An action camera lies on the tray of a drone's gimbal, and this part keeps it there. The user takes it off to change the camera. Datum: the tray's seat, z = 0, on the camera's centre line; y runs across the camera.

- Camera: 41 mm across, 21 mm high.
- A sponge pad, 5 × 36 mm and 2 mm thick, is stuck between part and camera. Squeezed to 1.35 mm, it presses with about 12 N.
- Tray: lugs 6.3 mm wide that end at y = ±25.6. M2.5 screws come up through them at y = ±23 and reach z = 3.8.
- Load: the camera may push on it with 20 N in a hard landing.
- It swings with the camera, so every gram counts.
- Outdoors, dry; 20,000 a year.

An arch over the camera does it: legs 1.7 mm thick, a bridge 2 mm thick, 6.3 mm wide like the lugs. The inside height is 21 + 1.35 = 22.35 mm, so when the feet meet the tray the pad is squeezed by the right amount and the user can't overtighten it. Each side has 0.2 mm of play.

Taken as a simple beam, the bridge sees 20 × 41.4 / 8 = 104 N·mm. At its weakest section, across the shallow pockets in its top, that is about 50 MPa, against roughly 160 for A380. The three pockets save just under 0.3 g.

The feet are 6.5 mm high, with M2.5 threads 5.2 mm deep, so a screw gets 3.8 mm of thread and never bottoms.

I die-cast the arch on its side. It parts at mid-width and drafts 1.5° both ways, so the two die halves form the whole arch, and a slide forms the pockets. Only the feet are faced, drilled and tapped.

The model, in build123d:

```python
"""Camera strap."""

import math
from build123d import *

DRAFT = 1.5
CORE_DRAFT = 3
CAST_R = 0.9
M25 = 2.5
STRAP_W = 6.3
STRAP_END = 25.6
STRAP_SCREW_Y, STRAP_THREAD = 23, 5.2
STRAP_POCKETS, STRAP_POCKET_W, STRAP_POCKET_DEEP = [(-19.3, -9.6), (-8, 8), (9.6, 19.3)], 3.8, 0.8
CAMERA = (59, 41, 21)
PAD_SQUEEZED = 1.35
STRAP_H, STRAP_BRIDGE, STRAP_LEG, STRAP_FOOT, STRAP_PLAY = CAMERA[2] + PAD_SQUEEZED, 2, 1.7, 6.5, 0.2
UP = (Align.CENTER, Align.CENTER, Align.MIN)


def patch(x0, x1, y0, y1, radius=0):
    """A rectangle between its sides, with round corners."""
    with BuildSketch() as sketch:
        with Locations(((x0 + x1) / 2, (y0 + y1) / 2)):
            Rectangle(abs(x1 - x0), abs(y1 - y0))
        if radius:
            fillet(sketch.vertices(), radius)
    return sketch.sketch


def drafted(sketch, start, end, angle, radius=0):
    """The sketch, full size at height start, narrowing on its way to height end, where its edges may be round."""
    root = Plane((0, 0, start), z_dir=(0, 0, end - start))
    with BuildPart() as part:
        for face in sketch.faces():
            with BuildPart() as prism:
                extrude(Pos(0, 0, start) * face, amount=abs(end - start), dir=root.z_dir)
                draft(prism.faces().filter_by(lambda side: abs(side.normal_at().Z) < 0.5), root, angle)
                if radius:
                    fillet(prism.faces().sort_by(Axis(root.origin, root.z_dir))[-1].edges(), radius)
    return part.part


def near(shapes, *points):
    return [shapes.sort_by_distance(point)[0] for point in points]


def strap_casting(stock=0):
    """An arch over the camera, drawn from the side and drafted both ways from its middle. The feet stand on z = 0; stock lies under them."""
    inside, top = CAMERA[1] / 2 + STRAP_PLAY, STRAP_H + STRAP_BRIDGE
    outside, low = inside + STRAP_LEG, -stock - STRAP_W / 2 * math.tan(math.radians(DRAFT))
    with BuildSketch() as side:
        half = [(inside, STRAP_H), (inside, low), (STRAP_END, low), (STRAP_END, STRAP_FOOT), (outside, STRAP_FOOT), (outside, top)]
        Polygon(*half, *[(-y, z) for y, z in reversed(half)], align=None)
        for (y, z), radius in ((half[5], 2.5), (half[0], CAST_R), (half[4], CAST_R)):
            fillet(near(side.vertices(), (y, z), (-y, z)), radius)
    with BuildPart() as strap:
        with Locations(Plane.YZ):
            add([drafted(side.sketch, 0, way * STRAP_W / 2, DRAFT) for way in (-1, 1)])
        extrude(Pos(0, 0, low) * patch(-STRAP_W / 2 - 0.1, STRAP_W / 2 + 0.1, -STRAP_END - 0.1, STRAP_END + 0.1, 2.7), amount=2 * top, mode=Mode.INTERSECT)
        for start, end in STRAP_POCKETS:
            add(drafted(patch(-STRAP_POCKET_W / 2, STRAP_POCKET_W / 2, start, end, 1), top, top - STRAP_POCKET_DEEP, 2 * CORE_DRAFT, 0.3), mode=Mode.SUBTRACT)
    return strap.part


with BuildPart() as strap:
    add(strap_casting())
    split(bisect_by=Plane.XY)
    with Locations((0, -STRAP_SCREW_Y), (0, STRAP_SCREW_Y)):
        Cylinder(M25 / 2, STRAP_THREAD, align=UP, mode=Mode.SUBTRACT)

result = strap.part
```
